- Front housing for the drive of a 690 V changeover switch. It must insulate and resist fire.
- Datum: front plate's face, z = 0, and selector's axis; x lengthwise. Places marked * repeat half a turn round.
- Tray on the plate: 214.4 × 45.7 × 2 mm, with 3.2 mm holes at (80, 18.5)* and (102, 18.5)*, reached from behind.
- Rack: z 2 to 7, 45.2 wide in the middle; its ends, y -10.5 to 14*, pass beside springs and screws and travel to x ±107.1; keep it down.
- Rockers' 6 mm drive pins: they swing at 10 mm round (49, -5)*, from 15° to 105°, and end at z 6.9; keep them in.
- Selector: hub 19.3 across at z 2, tapering 0.5° a side, to z 24.5; thrust shoulder at z 15.7; M5 set screw below, at z 11.7.
- 6 mm guide pins at (38, -2.4)*, to z 16.
- 12 mm centring springs along x at y -16.7*, z 8.2, from plungers resting at x 39 to x 107.4; 62 to 113 N.
- Loads: 200 N outward on the shoulder; 740 N sideways on the hub.
- 10,000 a year.

The cover must bear the hub, keep rack and springs in place and insulate. One injection moulding in flame-retardant PA6-GF30, open to the back, does all three, and 10,000 a year pay for its mould.

- **Bearing:** the bore has the hub's own taper and is 0.2 mm wider all along. A boss 3 mm high lengthens it to 5.5 mm, so the pressure is 740/(19.2 × 5.5) = 7 MPa.
- **Pull:** the inner face at z 16 takes it, and leaves the shoulder 0.3 mm of play.
- **Walls:** the end walls are 4 mm thick, as the springs stand on them; the others are 2.5 mm. The inside is 215 mm long, so the rack stops about 0.35 mm short of the ends.
- **Ribs:** those over the rack end 0.4 mm above it. Those at x ±38 also stop the plungers, and the two curved ones keep the drive pins in.
- **Screws:** four bosses stand on the tray and clamp it.

Only the 5.6 mm key hole for the set screw lies across the pull of the mould; it needs a small slide.

The part in CadQuery (millimetres):

```python
"""Coupling cover. z counts from the switch's mounting plate; the front plate's face is at z = 75.5."""

from math import cos, radians, sin, sqrt
import cadquery as cq

DRAFT, WALL = 0.5, 2.5
DEPTH = 75.5
GEARBOX_L, GEARBOX_H, GEARBOX_D = 223, 51, 18.5
STOP_WALL, INSIDE = 4, GEARBOX_H / 2 - WALL
BOSS_D = 23
BOSS_H = 3
HUB_D = 19.3
PIN = 6
ROCKER_X = 49
ROCKER_Y = -5
SWING = 90
DRIVE_R = 10
DRIVE_ANGLE = 15
TRAY_T = 2
SLIDER_T = 5
GEAR_T = 5.6
PLAY = 0.2
SLIDER_Z = DEPTH + TRAY_T
PLUNGER_X = 39
PLUNGER_Y = -16.7
PLUNGER_Z = 83.7
PLUNGER_HEAD = 3
GEARBOX_SCREWS = (80, 102), 18.5
SET_SCREW_Z, KEY_HOLE = SLIDER_Z + GEAR_T + 4.1, 5.6


def spoke(r, angle):
    return r * cos(radians(angle)), r * sin(radians(angle))


CENTRING_SPRING = 1.5, 12, 20, 94, GEARBOX_L / 2 - STOP_WALL - 0.1 - PLUNGER_X - PLUNGER_HEAD


def both(x, y):
    """A place on the right side, and the same on the left."""
    return [(x, y), (-x, -y)]


def blocks(places, w, h, z0, z1):
    """Drafted ribs, pads or pockets, w x h at z0."""
    return cq.Workplane("XY", origin=(0, 0, z0)).pushPoints(places).rect(w, h).extrude(z1 - z0, taper=DRAFT)


def rounds(places, d, z0, z1):
    """Drafted bosses or cored holes, d across at z0."""
    return cq.Workplane("XY", origin=(0, 0, z0)).pushPoints(places).circle(d / 2).extrude(z1 - z0, taper=DRAFT)


GUIDE_PINS = both(PLUNGER_X - 1, ROCKER_Y + spoke(DRIVE_R, DRIVE_ANGLE)[1])  # they stand in the rack's slots, and take its side load
COVER_SCREWS = [place for x in GEARBOX_SCREWS[0] for place in both(x, GEARBOX_SCREWS[1])]


def arc_slot(radius, start, width, z0, z1):
    """A drafted rib along the slot in which the right rocker's pin swings."""
    outer, inner = radius + width / 2, radius - width / 2
    middle, end = start + SWING / 2, start + SWING
    return (
        cq.Workplane("XY", origin=(ROCKER_X, ROCKER_Y, z0))
        .moveTo(*spoke(outer, start))
        .threePointArc(spoke(outer, middle), spoke(outer, end))
        .tangentArcPoint(spoke(inner, end), relative=False)
        .threePointArc(spoke(inner, middle), spoke(inner, start))
        .tangentArcPoint(spoke(outer, start), relative=False)
        .close()
        .extrude(z1 - z0, taper=DRAFT)
    )


front, guide = DEPTH + GEARBOX_D, SLIDER_Z + SLIDER_T + 0.4
under, length, side = front - WALL, GEARBOX_L - 2 * STOP_WALL, PLUNGER_Y + CENTRING_SPRING[1] / 2 + 1

pocket = (
    cq.Workplane("XY", origin=(0, 0, DEPTH))
    .placeSketch(cq.Sketch().rect(length, 2 * INSIDE).vertices().fillet(1))
    .extrude(under - DEPTH, taper=DRAFT)
)
# centre seam
seam = (
    cq.Workplane("XY", origin=(0, 0, DEPTH))
    .pushPoints(both(0, GEARBOX_H / 2 + 0.1))
    .polygon(4, 0.8 * sqrt(2))
    .extrude(GEARBOX_D)
)
cover = (
    blocks([(0, 0)], GEARBOX_L, GEARBOX_H, DEPTH, front)
    .cut(pocket)
    .union(rounds([(0, 0)], BOSS_D, front, front + BOSS_H))
    .cut(rounds([(0, 0)], HUB_D + PLAY, SLIDER_Z, front + BOSS_H))
    .cut(seam)
)

# Ribs that hold down the rack and house the centring springs, bosses for guide pins and screws, key hole for the set screw
cover = (
    cover.union(blocks([(x, 0) for x, _ in GUIDE_PINS], 2, 2 * INSIDE + 2, under, guide))
    .union(rounds(GUIDE_PINS, 10, under, guide))
    .cut(rounds(GUIDE_PINS, PIN + 0.2, guide, under + 0.1))
)
for y, z in ((side, guide), (PLUNGER_Y, PLUNGER_Z + CENTRING_SPRING[1] / 2 + 0.2)):
    cover = cover.union(blocks(both((PLUNGER_X + length / 2) / 2, y), length / 2 - PLUNGER_X + 2, 1.6, under, z))
slot_rib = arc_slot(DRIVE_R, DRIVE_ANGLE, 1.6, under, guide)
cover = cover.union(slot_rib).union(slot_rib.rotate((0, 0, 0), (0, 0, 1), 180))
screw_ribs = [place for x in GEARBOX_SCREWS[0] for place in both(x, INSIDE - 0.5)]
key_hole = cq.Workplane("XZ", origin=(0, 1 - INSIDE, SET_SCREW_Z)).circle(KEY_HOLE / 2).extrude(WALL + 2)
cover = (
    cover.union(blocks(screw_ribs, 1.8, 3, under, SLIDER_Z))
    .union(rounds(COVER_SCREWS, 6.4, under, SLIDER_Z))
    .cut(rounds(COVER_SCREWS, 2.45, SLIDER_Z, under - 1))
    .cut(key_hole)
)

result = cover
```
